- Holds a spring clip to a microscope's stage, and is the pivot on which the clip swings. Two per microscope: 60,000 a year.
- Datum: the stage's top face, up positive.
- Stage: aluminium, tapped M3. The hole's mouth is opened to 3.1 mm for the first 0.8 mm, and the hole runs through 8 mm of metal.
- Clip: 0.3 mm strip with a 4.7 mm hole. Its upper face must be held at 8 mm, yet it must tip when a finger presses its tail.
- A coil spring, 5.0 mm inside and 6.2 outside, stands on the stage round the post and pushes the clip up with about 6 N.
- Fitted from above with a screwdriver, after spring and clip.
- Handled daily in classrooms.

This is a shoulder screw, and 60,000 a year suit cold heading with a rolled thread, which wastes no metal. The steel is C10C, a soft heading grade, with black zinc against rust from fingers.

The shank is 4.5 mm across and 8 mm long. It passes through the 5.0 mm spring and leaves the clip 0.2 mm of play to swing and tip. Its end seats on the stage, so the head's underside stands at 8 mm however hard the screw is tightened.

The head is 7 mm across and overlaps the clip's hole by more than 1 mm all round, ample for 6 N. It is 4 mm high, with a 1 mm slot for the screwdriver.

The M3 end is 6 mm long. A rolled thread cannot run right up to a shoulder, so it stops 0.5 mm short, inside the hole's opened mouth.

The part in FreeCAD (millimetres):

```python
"""Clip post."""

import FreeCAD as App
import Part
from FreeCAD import Vector

POST_H = 8
POST = [(7, POST_H + 4), (7, POST_H), (4.5, POST_H), (4.5, 0), (3, 0), (3, -6)]  # (diameter, z)
CHAMFER = 0.3
SLOT_W, SLOT_DEPTH = 1, 1  # screwdriver slots

top, bottom = POST[0][1], POST[-1][1]

points = [Vector(0, 0, top), *[Vector(d / 2, 0, z) for d, z in POST], Vector(0, 0, bottom)]
profile = Part.Face(Part.makePolygon(points + points[:1]))
screw = profile.revolve(Vector(0, 0, 0), Vector(0, 0, 1), 360)

rims = [
    e
    for e in screw.Edges
    if isinstance(e.Curve, Part.Circle) and round(e.Vertexes[0].Z, 6) in (top, bottom)
]
screw = screw.makeChamfer(CHAMFER, rims)

slot = Part.makeBox(12, SLOT_W, 2 * SLOT_DEPTH, Vector(-6, -SLOT_W / 2, top - SLOT_DEPTH))

result = screw.cut(slot)
Part.show(result)
```
